Fingers must be kept off a hot braking resistor on the front of a robot's beam, while air still rises past it. The resistor, 40 x 230 x 20 mm and rated at 200 W, stands upright on a backing plate 122 mm wide and 260 mm high. The plate's long edges are folded forward by 20 mm and hold M4 nuts 110 mm above and below its middle, 10 mm in front of its face. A cable bundle passes 95 mm in front of that face, an air filter's bracket stands 96 mm in front of it, and an earth lead with an M5 ring must be attached to the cover. The robot builder needs 200 covers a year.

A five-sided box slipped over the backing plate closes every way in. I fold it from 2 mm DC01, laser-cut, deburred and powder coated. It measures 127 x 266 mm outside, which leaves 0.5 mm at each side of the plate. At 88 mm deep it leaves 66 mm of air in front of the resistor and stays behind the cable bundle.

Ten slots go through the bottom and ten through the top, in line with one another, so warm air rises straight through. Each is 56 x 5 mm, too narrow for a finger. The front and sides have no vents, because openings there would face the operator and the cables. The cover's temperature at full duty is still to be tested.

Four 4.5 mm holes in the sides take the screws, so the cover pulls off forward. It must come 20 mm to clear the resistor and has only 7 mm free in front, so the filter's bracket is unscrewed and the cable bundle drawn aside first. One 5.5 mm hole near an upper front corner takes the earth screw. On the inside, a circle of 15 mm round this hole is masked from the powder coat, so that the earth lead's ring sits on bare steel.

The model, in FreeCAD:

```python
"""Resistor cover. Slotted below and on top: air rises past the braking resistor, and no finger reaches it.

The origin is the middle of the front's outer face. Seen from the front, x points left and y up; z runs back to the backing plate's face at z = 88.
"""

import FreeCAD as App
import Part
from FreeCAD import Vector

THIN = 2
RELIEF = 0.5  # a flange begins this far from the bend next to it
CLEARANCE = {3: 3.4, 4: 4.5, 5: 5.5, 6: 6.6, 8: 9, 10: 11, 12: 13.5}
RESISTOR_COVER = (127, 266, 88)
COVER_SLOTS, COVER_SLOT = (10, 11), (56, 5)  # count and pitch; length and width


def block(width, length, height, z, radius=0):
    """A box centred on the z axis, with its lower edges along y rounded."""
    box = Part.makeBox(width, length, height, Vector(-width / 2, -length / 2, z))
    if radius:
        edges = [e for e in box.Edges if abs(e.CenterOfMass.z - z) < 1e-6 and abs(e.CenterOfMass.y) < 1e-6]
        box = box.makeFillet(radius, edges)
    return box


def folded(width, length, height, t):
    """Sheet bent at right angles into a channel along y; inner radii are one thickness."""
    return block(width, length, height, 0, 2 * t).cut(block(width - 2 * t, length + 2, height, t, t))


def pan(width, height, depth, t):
    """A sheet box on z = 0 with walls at -x, +x and -y, +y, and closed corners."""
    bend = 2 * t + RELIEF
    x_fold = folded(width, height - 2 * bend, depth, t)
    y_fold = folded(height, width - 2 * bend, depth, t).rotated(Vector(0, 0, 0), Vector(0, 0, 1), 90)
    walls = []
    x_wall = height - 2 * (t + 0.3)
    for x in (-width / 2, width / 2 - t):
        walls.append(Part.makeBox(t, x_wall, depth - bend, Vector(x, -x_wall / 2, bend)))
    for y in (-height / 2, height / 2 - t):
        walls.append(Part.makeBox(width, t, depth - bend, Vector(-width / 2, y, bend)))
    return x_fold.multiFuse([y_fold] + walls).removeSplitter()


def slot(x, z, size, y, length):
    """An upright slot's cutter, from y along +y."""
    r = size[1] / 2
    h = size[0] / 2 - r
    a, b = Vector(x - r, y, z - h), Vector(x + r, y, z - h)
    c, d = Vector(x + r, y, z + h), Vector(x - r, y, z + h)
    outline = Part.Wire([
        Part.Arc(a, Vector(x, y, z - h - r), b).toShape(),
        Part.LineSegment(b, c).toShape(),
        Part.Arc(c, Vector(x, y, z + h + r), d).toShape(),
        Part.LineSegment(d, a).toShape(),
    ])
    return Part.Face(outline).extrude(Vector(0, length, 0))


(width, height, depth), (count, pitch) = RESISTOR_COVER, COVER_SLOTS
cover = pan(width, height, depth, THIN)

cuts = [slot((k - (count - 1) / 2) * pitch, depth / 2, COVER_SLOT, -height / 2 - 1, height + 2) for k in range(count)]

# RESISTOR_COVER_SCREWS, through both side walls
for y in (-110, 110):
    cuts.append(Part.makeCylinder(CLEARANCE[4] / 2, width + 2, Vector(-width / 2 - 1, y, 78), Vector(1, 0, 0)))

# COVER_EARTH_SCREW, through the front
cuts.append(Part.makeCylinder(CLEARANCE[5] / 2, THIN + 2, Vector(51, 103, -1)))

result = cover.cut(cuts).removeSplitter()
Part.show(result)
```
